Each wound element of a power resistor is a ceramic tube, clamped lengthwise on an M10 steel rod. A part at either end centres the tube on the rod and keeps the live winding away from it.

- Tube: bore 70 mm as fired, end face 80 mm outside. The live steel band round it, 82.5 mm across, stops 4.5 mm short of the end.
- Rod: M10, on the tube's axis. Its 20 mm washer presses through a 32 mm mica disc with a 12.5 mm hole, 34 mm beyond the tube's end.
- Voltage between band and rod: up to 740 V. Creepage at least 40 mm, in dusty air.
- Clamping force: 275 N from a spring, besides half the element's weight, about 20 N.
- Temperature: the wire beside it may reach 425 °C, its rated limit (385 K over air at 40 °C). A heat run must still prove that it stays within this.
- 9,000 a year.

At 9,000 a year and over 400 °C, a dry-pressed steatite part is the natural choice. Every feature lies along the axis with no undercut, so the part leaves the die straight.

A flange 82.5 mm across and 10 mm thick covers the tube's end. From it a boss of 36 mm diameter runs out to the mica, 34 mm from the tube. Along rim, face and boss the surface measures about 55 mm, against the 40 mm asked for.

On the inner side a ring-shaped spigot, 68 mm outside and 14 mm long, enters the tube. It has 1 mm of play all round, which takes up the bore's scatter in firing without grinding. Its hollow middle, 56 mm wide, makes the path inside the tube run down one wall and back up the other, about 60 mm to the rod.

The rod passes through a 10.5 mm hole. Under the washer 275 N gives about 1.4 MPa (275/191 mm²). Exposed rims are rounded by 2 mm against chipping.

The model, in build123d:

```python
"""End insulator."""

from build123d import *

CORE_D = 82.5
END_T, END_L, END_D, END_BORE, SPIGOT = 10, 34, 36, 10.5, (56, 68, 14)
UP = (Align.CENTER, Align.CENTER, Align.MIN)


def ring(bore, outside, t):
    with BuildPart() as p:
        Cylinder(outside / 2, t, align=UP)
        Hole(bore / 2)
    return p.part


FLIP = Rot(Y=180)

with BuildPart() as p:
    Cylinder(CORE_D / 2, END_T, align=UP)
    Cylinder(END_D / 2, END_L, align=UP)
    add(FLIP * ring(*SPIGOT))
    rims = p.edges().filter_by(GeomType.CIRCLE).group_by(Axis.Z)
    fillet(rims[0] + rims[2] + rims[3], 2)
    Hole(END_BORE / 2)

result = p.part
```
